Design the hub of an overload clutch that lets a crawler's camera lift slip at 55 N m. Measured along the shaft from the worm wheel's middle plane, the hub fills the space between two switch flags at −24 and +24 mm, on a 15 mm shaft with a 5 mm DIN 6885 key; it centres a wheel 12 mm wide with a 30 mm bore, and clamps it with 10.4 kN. On the minus side come a 4 mm driven plate, 54 mm across, whose hole has flats 22 mm apart, then a disc spring of 25.4 mm bore, 3.4 mm high when loaded, and a 9 mm lock nut, M25 × 1.5. The worm's crest passes 28.6 mm from the shaft's axis. It works in grease, and 200 a year are needed.

The wheel has to be gripped on both faces and still run true when it slips. I turn the hub from tempered 42CrMo4 bar, so that journal, flange face and thread share one axis.

A 5 mm flange, 54 mm across, takes one face of the wheel and clears the worm's crest by 1.6 mm. The journal is 29.96 mm and stops 0.2 mm short of the wheel's other face. Without that gap the plate would seat on the hub and not on the wheel.

Two flats, 21.9 mm apart, are milled along the M25 × 1.5 end. They drive the plate, so both friction faces pass torque to the hub. The nut ends at −22.4 mm, inside the hub's length.

On the plus side a 24 mm sleeve runs out to the flag and sets the wheel's place. The keyway goes right through: 55 N m at 7.5 mm radius is 7.3 kN, or about 76 MPa over 48 × 2 mm of key.

The model, in CadQuery:

```python
"""Clutch hub. Its flange centres the wheel on the worm; two flats drive the plate."""

import cadquery as cq

LEAD_IN = 0.5
KEYWAY = {4: (2.5, 1.8), 5: (3, 2.3)}  # DIN 6885: depth in the shaft and in the hub
PIN_PLAY = 0.04
END_PLAY = 0.2
LIFT_HUB_D = 15
FLAG_X = 28
WHEEL_W = 12
CLUTCH_D = 54
CLUTCH_FLANGE = 5
CLUTCH_JOURNAL = 30
CLUTCH_SPACER = 24
CLUTCH_FLATS = 22
CLUTCH_NUT = (25, 38, 9)
FLAG_T = 8
CLUTCH_END = FLAG_X - FLAG_T / 2
SIDES = (-1, 1)


def half_section(*corners):
    """The section of a turned piece about z; a corner is (diameter, z) or (diameter, z, chamfer)."""
    points = []
    for k, corner in enumerate(corners):
        here = cq.Vector(corner[0] / 2, corner[1])
        beside = [cq.Vector(d / 2, z) for d, z, *_ in (corners[k - 1], corners[(k + 1) % len(corners)])]
        points += [here + (other - here).normalized() * corner[2] for other in beside] if len(corner) > 2 else [here]
    return cq.Workplane("XZ").polyline([(p.x, p.y) for p in points]).close()


def hub_keyway(bore, width):
    return cq.Workplane("XY").box(bore / 2, width, 200).translate((bore / 4 + KEYWAY[width][1], 0, 0))


thread, journal, face = CLUTCH_NUT[0], CLUTCH_JOURNAL - PIN_PLAY, WHEEL_W / 2
step, back = END_PLAY - face, face + CLUTCH_FLANGE
hub = half_section(
    (LIFT_HUB_D, -CLUTCH_END), (thread, -CLUTCH_END, 1), (thread, step), (journal, step, LEAD_IN), (journal, face), (CLUTCH_D, face, 0.3), (CLUTCH_D, back, LEAD_IN),
    (CLUTCH_SPACER, back), (CLUTCH_SPACER, CLUTCH_END, LEAD_IN), (LIFT_HUB_D, CLUTCH_END, LEAD_IN)
).revolve(360, (0, 0, 0), (0, 1, 0))
flats = (
    cq.Workplane("XY", origin=(0, 0, step))
    .pushPoints([(0, s * (CLUTCH_FLATS - 0.1 + thread) / 2) for s in SIDES])
    .rect(thread, thread)
    .extrude(-CLUTCH_END)
)

result = hub.cut(flats).cut(hub_keyway(LIFT_HUB_D, 5))
```
